An electronics box on an industrial robot has a screwed lid that is opened for service. The joint between lid and box needs a seal; 1,000 are needed a year.

Sizes are in mm from the centre of the box's milled rim.
- The rim and the 6 mm aluminium lid share an outline of 220 x 150 with R12 corners.
- The box opening runs from x = -105 to 105 and y = -66 to 70. A post fills each corner beyond |x| = 89 and |y| = 54. The opening's corners are R5.
- Four countersunk M6x16 screws at (±97, ±62) pull the lid down. Each must keep at least 8 mm in its thread.
- Keep out splashes, welding dust and oil mist, to IP64.
- Nothing may hang into the opening or past the outline.

The rim is only 5 mm wide along three sides, too narrow for a groove and cord, so a flat gasket covers the whole rim. It follows the outline and the opening, posts included, and each screw passes through it. The 6.6 mm holes locate it on the screws, and at least 4.7 mm of rubber is left around each hole.

NBR withstands the oil mist. The sheet is 2 mm thick and is squeezed by 0.4 mm, or 20 %, which leaves 16 - 6 - 1.6 = 8.4 mm of screw in the thread. A 3 mm sheet squeezed by the same share would leave 7.6 mm, too little. A 1 mm sheet would give only 0.2 mm to follow a lid that bows between screws 194 mm apart.

Solid NBR wouldn't seal the long sides. Squeezing it by 20 % takes about 2.5 MPa, or 12.5 N per mm of a 5 mm rim. Under that load half the lid's width, 75 x 6 mm, would bow by 5 x 12.5 x 194^4 / (384 x 70,000 x 1,350) = 2.4 mm, six times the squeeze. The sheet is therefore soft closed-cell NBR sponge, which takes about 0.06 MPa. Even along the 9 mm lower rim the lid then bows by only 0.1 mm, and 0.3 mm of squeeze is left. Sponge doesn't stop the screws, so each is turned by 0.4 of a turn once the lid touches, which is 0.4 mm at a pitch of 1 mm. Low-strength thread locker holds it there, and is renewed each time the lid has been opened.

The outline, opening and holes are all cut through one flat sheet, so a steel-rule die makes the piece in one stroke. At 1,000 a year that simple tool pays, and a rubber mould isn't needed.

The part in build123d (millimetres):

```python
"""Lid gasket."""

import math
from build123d import *

CLEAR = {3: 3.4, 4: 4.5, 5: 5.5, 6: 6.6, 8: 9, 10: 11, 12: 13.5, 16: 17.5, 24: 26}
BOX_W = 220
BOX_H = 150
BOX_WALL = 5
GASKET_T = 2  # soft closed-cell NBR sponge, squeezed by 0.4


def polar(r, angle, x=0, y=0):
    return x + r * math.cos(math.radians(angle)), y + r * math.sin(math.radians(angle))


def square_of(w, h):
    return [(i * w / 2, j * h / 2) for i, j in ((1, 1), (-1, 1), (-1, -1), (1, -1))]


def grown(circles, by):
    return [(x, y, r + by) for x, y, r in circles]


def wrap(circles, grow=0):
    """The face inside a band laid anticlockwise round circles (x, y, r); a negative r is a hollow."""
    circles = grown(circles, grow)
    if len(circles) == 1:
        return Face(Wire.make_circle(circles[0][2], Plane((*circles[0][:2], 0))))
    pairs = list(zip(circles, circles[1:] + circles[:1]))
    normals = [math.degrees(math.atan2(b[1] - a[1], b[0] - a[0]) - math.acos((a[2] - b[2]) / math.dist(a[:2], b[:2]))) for a, b in pairs]
    edges = []
    for k, ((x, y, r), (u, v, s)) in enumerate(pairs):
        start, end = normals[k - 1], normals[k]
        sweep = (end - start) % 360 - 360 * (r < 0)
        edges.append(Edge.make_three_point_arc(*(polar(r, a, x, y) for a in (start, start + sweep / 2, end))))
        edges.append(Edge.make_line(polar(r, end, x, y), polar(s, end, u, v)))
    return Face(Wire(edges))


def rounded(points, radii):
    """The corner circles of an anticlockwise polygon with rounded corners: one radius for all, or one for each."""
    circles = []
    for k, (point, r) in enumerate(zip(points, radii if isinstance(radii, list) else [radii] * len(points))):
        a, b = ((Vector(points[(k + step) % len(points)]) - Vector(point)).normalized() for step in (-1, 1))
        turn = b.cross(a).Z
        centre = Vector(point) + (a + b) * (r / abs(turn))
        circles.append((centre.X, centre.Y, math.copysign(r, turn)))
    return circles


def oblong(x0, x1, y0, y1, r):
    return rounded([(x0, y0), (x1, y0), (x1, y1), (x0, y1)], r)


LID_SCREWS = square_of(BOX_W - 26, BOX_H - 26)
BOX_OUTLINE = oblong(-BOX_W / 2, BOX_W / 2, -BOX_H / 2, BOX_H / 2, 12)


def box_room():
    """The inside of the box at its rim, between four corner posts."""
    with BuildSketch() as room:
        with Locations((0, 2)):
            Rectangle(BOX_W - 2 * BOX_WALL, BOX_H - 2 * BOX_WALL - 4)
        with Locations(*square_of(BOX_W - 4, BOX_H - 4)):
            Rectangle(38, 38, mode=Mode.SUBTRACT)
        fillet(room.vertices(), 5)
    return room.face()


with BuildPart() as gasket:
    with BuildSketch():
        add(wrap(BOX_OUTLINE))
        add(box_room(), mode=Mode.SUBTRACT)
        with Locations(*LID_SCREWS):
            Circle(CLEAR[6] / 2, mode=Mode.SUBTRACT)
    extrude(amount=GASKET_T)

result = gasket.part
```
